This closes the rear of a robot base and carries its connections; 300 a year. Coordinates are y from the base's centre line and z above its foot.

- **Base:** flat face 268 wide, z 5 to 150; opening y ±112, z 34 to 131. M5 threads at y ±120, z 50 and 115, and at y 30, z 26 and 139.
- **Two cabinet connectors,** centred at y −88 and −32, z 82.5: bodies 34 × 85, flanges 5.5 thick, M4 screws at ±16, ±51.5.
- **Welding socket,** 30 across, at 18, 62.
- **Gas coupling,** M12, at 18, 108.
- **Battery lid,** centred at 76, 82.5: needs a 60 × 84 opening and M4 screws at ±24, ±48.5.

Cables get pulled and trodden on. The shop is dusty. Some screws lie over the base's rim, so none may come out behind.

The plate is one flat piece with many openings, so it is laser-cut from steel sheet, then drilled, tapped and painted. Its outline, 256 × 127 mm, covers the base's opening and all six M5 holes and stays inside the machined face.

The thickness comes from the threads. The connectors and lid screw straight into the plate, and 5 mm gives the M4 screws about six turns. An M4 × 10 under a 5.5 mm flange reaches 4.5 mm, so it stops short of the rim behind. Thinner sheet would need nuts, which the rim leaves no room for.

The connector openings are 35 × 86 mm, half a millimetre clear each side. A web of 21 mm stays between them, and 12.5 mm between the socket's hole and the battery opening, so a pulled cable does not bend the plate.

The socket's hole is 31 mm, also half a millimetre clear each side. At 30 mm, the same as the socket, the paint alone would keep the socket out.

The model, in CadQuery:

```python
"""Connector plate, drawn flat: x is the brief's y, and y is its z. The outer face is at z = 0, and z runs into the base."""

import cadquery as cq

CLEAR = {3: 3.4, 4: 4.5, 5: 5.5, 6: 6.6, 8: 9, 10: 11, 12: 13.5, 16: 18}


def grid(xs, ys):
    return [(x, y) for x in xs for y in ys]


def moved(points, dx, dy):
    return [(x + dx, y + dy) for x, y in points]


def oblongs(centres, width, height, r, thickness):
    """Upright blocks with rounded corners, standing on z = 0."""
    return cq.Workplane("XY").pushPoints(centres).rect(width, height).extrude(thickness).edges("|Z").fillet(r)


CONNECTOR_Z = 82.5
PLATE_SCREWS = grid((-120, 120), (50, 115)) + [(30, 26), (30, 139)]
CONNECTOR_SHEET = 5
CONNECTOR_PLATE = (256, 127, 6)  # width, height, corner radius
CONNECTORS = [(-88, CONNECTOR_Z), (-32, CONNECTOR_Z)]
CONNECTOR_SCREWS = grid((-16, 16), (-51.5, 51.5))  # size 16B heavy-duty connector
CONNECTOR_CUTOUT = (35, 86, 3)
WELD_SOCKET_AT, WELD_SOCKET_D, GAS_AT = (18, 62), 30, (18, 108)
BOARD_AT = (76, CONNECTOR_Z)
BATTERY_WINDOW = (60, 84, 4)
BATTERY_LID_SCREWS = grid((-24, 24), (-48.5, 48.5))
CONNECTOR_TAPS = [p for c in CONNECTORS for p in moved(CONNECTOR_SCREWS, *c)]
BATTERY_LID_TAPS = moved(BATTERY_LID_SCREWS, *BOARD_AT)

result = (
    oblongs([(0, CONNECTOR_Z)], *CONNECTOR_PLATE, CONNECTOR_SHEET)
    .cut(oblongs(CONNECTORS, *CONNECTOR_CUTOUT, CONNECTOR_SHEET))
    .cut(oblongs([BOARD_AT], *BATTERY_WINDOW, CONNECTOR_SHEET))
    .faces(">Z")
    .workplane(origin=(0, 0, 0))
    .pushPoints(PLATE_SCREWS)
    .hole(CLEAR[5])
    .pushPoints(CONNECTOR_TAPS + BATTERY_LID_TAPS)
    .hole(4)
    .pushPoints([WELD_SOCKET_AT])
    .hole(WELD_SOCKET_D + 1)  # clear of the socket, paint and all
    .pushPoints([GAS_AT])
    .hole(CLEAR[12])
)
```
